Left side of a robot's outer shell, a rain screen that carries no weight. Datum: floor under the robot's middle; x forward, y left, z up; mm, inner faces.

- Side plane at y 308.
- Welded to the deck, whose edge runs at y 280 from (x −343, z 479) to (448, 449). Behind x −343 it drops to the side plane at (−356, 452), then follows that plane down to (−368, 426) and along z 426 to x −435.
- Welded to the nose at the upright corner x 460, z 340 to 420; below it the nose slopes in to y 266, z 298.
- Welded to a tail wedge with corners (−435, 308, 340), (−435, 308, 408) and (−515, 228, 402).
- Tyres of 280 diameter turn at x ±310, z 140, from y 245 to 325.
- A trim panel hangs on four M4 studs at x/z −270/425, −60/280, 90/408 and 430/396.
- Outdoors; 200 a year.

One blank of 1.9 mm 5052-H32 with three bends does the whole side, so the only welds are those to the neighbours. This alloy bends and welds well and stands rain under powder coat.

The flat side comes down to z 243 between the wheels and is cut back to z 340 over them. That leaves about 60 mm round the tyres for stones and mud. From the side, a bevel of 28 × 28 mm folds in to the deck's edge, and a chin of 42 × 42 mm folds in under the front arch to carry on the nose's slope. The chin comes closest to the tyre, about 17 mm above it. A triangle at the tail folds in 45° to close the wedge.

The folds also stiffen the long sheet. Stud holes are 4.5 mm.

The model, in CadQuery:

```python
"""Left skin."""

from math import degrees, hypot, radians, tan
import cadquery as cq

CLEAR = {3: 3.4, 4: 4.5, 5: 5.5, 6: 6.6, 8: 9, 10: 11, 12: 12.5, 16: 16.5, 20: 20.5}
SKIN = 1.9
SEAM = 0.1  # each sheet edge stands back by this from a seam
DECK_Z, DECK_SLOPE, DECK_REAR, BEVEL = 466, 2.2, -343, 28
SHELL_Y, CORNER_X = 308, 460
ARCH_Z, ARCH_X, CHIN, SKIN_LOW = 340, 226, 42, 243
TAIL_X, TAIL_Z, TAIL_FOOT, SPOILER_Z, SPOILER_TIP = -435, 426, -368, 408, (-515, 402)
RED_X = 132
RED_STUDS = [(-270, 425), (-60, 280), (90, 408), (430, 396)]


def deck_z(x):
    return DECK_Z - x * tan(radians(DECK_SLOPE))


RED_Y = SHELL_Y + SKIN


def plate(plane, facet):
    """A flat facet as sheet metal, set back from its seams."""
    points = [plane.toLocalCoords(cq.Vector(p)).toTuple()[:2] for p in facet]
    return cq.Workplane(plane).polyline(points).close().offset2D(-SEAM, "intersection").extrude(SKIN)


def folded(base, flanges, thickness, side):
    """Sheet metal from its flat facets. The first two corners of each flange are its bend on the base, in the base's own direction round; the metal lies toward `side` of the base.

    Each flange comes with whether the base runs on past the second corner and needs a corner relief there."""
    radius = thickness
    normal = cq.Vector(side)
    sheet = plate(cq.Plane(base[0], cq.Vector(base[1]) - cq.Vector(base[0]), normal), base)
    parts = []
    for facet, relief in flanges:
        a, b, last = cq.Vector(facet[0]), cq.Vector(facet[1]), cq.Vector(facet[-1])
        length, along = (b - a).Length, (b - a).normalized()
        into = (last - a) - along * (last - a).dot(along)
        wall = into.cross(along).normalized()
        angle = normal.getAngle(wall)
        back = radius * tan(angle / 2)

        # in both planes x runs along the bend and y into the facet
        on_base = cq.Plane(a, along, normal)
        on_flange = cq.Plane(b, along * -1, wall)
        flange = plate(on_flange, facet)
        strips = [
            cq.Workplane(plane)
            .moveTo(length / 2, (back - 1) / 2)
            .rect(length + 2 * thickness, back + 1)
            .extrude(thickness)
            for plane in (on_base, on_flange)
        ]
        sheet = sheet.cut(strips[0])
        flange = flange.cut(strips[1])
        if relief:  # corner relief
            sheet = sheet.cut(
                cq.Workplane(cq.Plane(b, along * -1, normal))
                .circle(hypot(back, back) + 1.5 * thickness)
                .extrude(thickness)
            )

        # the bend spans the length that both edges share
        spans = [
            [
                on_base.toLocalCoords(v.Center()).x
                for v in metal.vertices().vals()
                if abs(plane.toLocalCoords(v.Center()).y - back) < 1e-4
            ]
            for metal, plane in ((sheet, on_base), (flange, on_flange))
        ]
        start, end = max(map(min, spans)), min(map(max, spans))
        bend = (
            cq.Workplane(cq.Plane(a + on_base.yDir * back, along, on_base.yDir * -1))
            .moveTo((start + end) / 2, thickness / 2)
            .rect(end - start, thickness)
            .revolve(degrees(angle), (0, -radius, 0), (1, -radius, 0))
        )
        parts += [bend, flange]
    for part in parts:
        sheet = sheet.union(part)
    return sheet


def crease_z(x):
    return deck_z(x) - BEVEL


def side_corner(inset, z):
    """The side corner of the shell's plan, set in by `inset`; z gives the height for an x."""
    x = CORNER_X - inset * tan(radians(22.5))
    return x, SHELL_Y - inset, z(x)


def rear_corners():
    """Where the rear slope meets the deck, the side's crease and the tail deck."""
    rise = (deck_z(DECK_REAR) - TAIL_Z) / (DECK_REAR - TAIL_FOOT)
    x = DECK_REAR - BEVEL / (rise + tan(radians(DECK_SLOPE)))
    return (DECK_REAR, SHELL_Y - BEVEL, deck_z(DECK_REAR)), (x, SHELL_Y, crease_z(x)), (TAIL_FOOT, SHELL_Y, TAIL_Z)


def at(x, z):
    return x, SHELL_Y, z


spoiler_tip = (SPOILER_TIP[0], SHELL_Y - TAIL_X + SPOILER_TIP[0], SPOILER_TIP[1])
deck, crease, foot = rear_corners()
front, arch = at(CORNER_X, crease_z(CORNER_X)), at(CORNER_X, ARCH_Z)
side = [
    crease,
    front,
    arch,
    at(ARCH_X, ARCH_Z),
    at(RED_X, SKIN_LOW),
    at(-RED_X, SKIN_LOW),
    at(-ARCH_X, ARCH_Z),
    at(TAIL_X, ARCH_Z),
    at(TAIL_X, TAIL_Z),
    foot,
]
bevel = [crease, front, side_corner(BEVEL, deck_z), deck]
chin = [
    arch,
    at(ARCH_X, ARCH_Z),
    (ARCH_X + 8, SHELL_Y - CHIN, ARCH_Z - CHIN),
    side_corner(CHIN, lambda x: ARCH_Z - CHIN),
]
wing = [at(TAIL_X, ARCH_Z), at(TAIL_X, SPOILER_Z), spoiler_tip]

skin = folded(side, [(bevel, False), (chin, True), (wing, True)], SKIN, (0, 1, 0))
studs = (
    cq.Workplane("XZ", origin=(0, RED_Y, 0))
    .pushPoints(RED_STUDS)
    .circle(CLEAR[4] / 2)
    .extrude(6, both=True)
)

result = skin.cut(studs)
```
